A short-circuit arc of up to 50 kA must leave a breaker's fixed contact tip and move into a stack of steel splitter plates, and this piece gives the arc's foot its path. It lies on a 20 mm wide copper bar, the upper leg of a U-shaped conductor: from the tip's centre, the 2 mm high tip ends at 4 mm, the bar ends at 10 mm, and the conductor's riser starts at 13.5 mm, which the piece must not touch or current would bypass the U. The lowest splitter plate hangs 3 mm above the bar, and with three poles to a breaker 180,000 pieces are needed a year.

Steel suits the arc's foot better than bare copper: it is magnetic, so it draws the arc, and it melts at about 1,500 °C against 1,085 °C. I blank the runner flat from 1.5 mm DC01.

It is 14 mm wide and 7.2 mm long. It starts 0.3 mm behind the tip, so the arc has only a small step to cross. It ends 11.5 mm from the tip's centre, 1.5 mm past the end of the bar, which leads the arc off the copper and still leaves 2 mm or more to the riser.

Its top lies 0.5 mm below the tip's face, so the moving contact closes on the tip and not on the runner. The lowest splitter plate hangs 1.5 mm above the runner.

About 5.7 mm of its length rests on the bar and is silver soldered there. A 5 µm nickel plate takes the solder.

The model, in CadQuery:

```python
"""Arc runner. The tip's centre lies at y = 37, y runs toward the riser, and z = 0 is the top of the bar."""

import cadquery as cq

LINE_END = 47
TIP_Y = 37
TIP_L = 8
RUNNER_T = 1.5

y0, y1 = TIP_Y + TIP_L / 2 + 0.3, LINE_END + 1.5

result = (
    cq.Workplane("XY", origin=(0, (y0 + y1) / 2, 0))
    .rect(14, y1 - y0)
    .extrude(RUNNER_T)
    .edges("|Z")
    .fillet(1)
)
```
